A small floor robot can drag a thin dust cloth. The cloth is laid against a magnet under the body, and this part clamps it there.
- Magnet: 6 mm diameter, 2 mm thick, its face 5 mm above the floor.
- The magnet sits in a plastic boss of 9 mm diameter, whose end is 0.2 mm higher than the magnet's face.
- Cloth: up to 0.5 mm thick, or none.
- At least 3 mm must stay free above the floor with the cloth in place.
- It is put on and taken off by hand, without tools.
- It meets damp floors and is seen whenever the robot is turned over.
- 200,000 are needed each year.

Only a magnetic material will do, so this is a plain keeper of low-carbon steel DC01. A flat round blank from strip is the cheapest form that clamps the cloth all round.

At 9.5 mm diameter it covers the 6 mm magnet by 1.75 mm on every side, so it need not be centred with care. It also reaches 0.25 mm past the boss and stands 0.2 mm off it, which gives a fingernail an edge to lift.

It is 0.5 mm thick. With a 0.5 mm cloth its underside is 5 - 0.5 - 0.5 = 4 mm above the floor, more than the 3 mm asked. It weighs under 0.3 g, so its own weight asks nothing of the magnet. The pull through the cloth is to be tested.

After stamping, the blanks are tumbled to take off the burr that would snag the cloth, then nickel-plated against damp.

CAD program (FreeCAD, mm):

```python
"""Silver disc."""

import FreeCAD as App
import Part
from FreeCAD import Vector

DISC_D = 9.5
DISC_T = 0.5

disc = Part.makeCylinder(DISC_D / 2, DISC_T)

result = disc
Part.show(result)
```
